Rain must stay out of a robot's body where its front lid meets the hatch rim. Please design the seal between them, 100 a year.

Datum: middle of the hull, x forward, mm. The lid's underside is flat up to x 232 and y ±108, where its bends begin; its rear edge is at x -11. The rim's top is 4 mm below the lid. It runs along both sides from y 104.5 to 109.5, and across the front from x 229 to 234. At the rear a flat strip at the same height spans x -24 to 0, and the next lid's seal starts at x -14.

Under the lid, screw heads reach forward to x 221.5 near y ±51, and a socket's flange reaches out to y 95. The lid comes off for service and must seal again.

A soft closed frame suits a gap that is set by hand. It is 6 mm foam squeezed by a third to 4 mm, so it can follow an uneven rim and recover when the lid is lifted. Laser-cutting it in one piece leaves no joints at the corners, where a strip would leak.

The outside is 242 x 216 mm. Its front and sides stop where the lid's bends begin, because foam on the curve would not lie flat. The rear edge stays 1 mm inside the lid's.

The frame is 9 mm wide. That leaves 1.5 mm to the screw heads and 4 mm to the socket's flange. It overlaps the rim by 3.5 mm at the sides and 3 mm in front, so the lid must sit centred. At the rear the full 9 mm lands on the strip.

The part in CadQuery (millimetres):

```python
"""Front gasket."""

import cadquery as cq

LID_X = 236
LID_T = 2
LID_SEAM = -12
LID_GAP = 1
GASKET_W, GASKET_T, GASKET_Y = 9, 6, 108  # foam, squeezed by a third
BEND_R = 2
back = LID_SEAM + LID_GAP + 1
front = LID_X - LID_T - BEND_R

foam = (
    cq.Workplane("XY", origin=((back + front) / 2, 0, 0))
    .rect(front - back, 2 * GASKET_Y)
    .extrude(GASKET_T)
    .edges("|Z")
    .fillet(2)
)
opening = (
    cq.Workplane("XY", origin=((back + front) / 2, 0, 0))
    .rect(front - back - 2 * GASKET_W, 2 * (GASKET_Y - GASKET_W))
    .extrude(GASKET_T)
    .edges("|Z")
    .fillet(3)
)

result = foam.cut(opening)
```
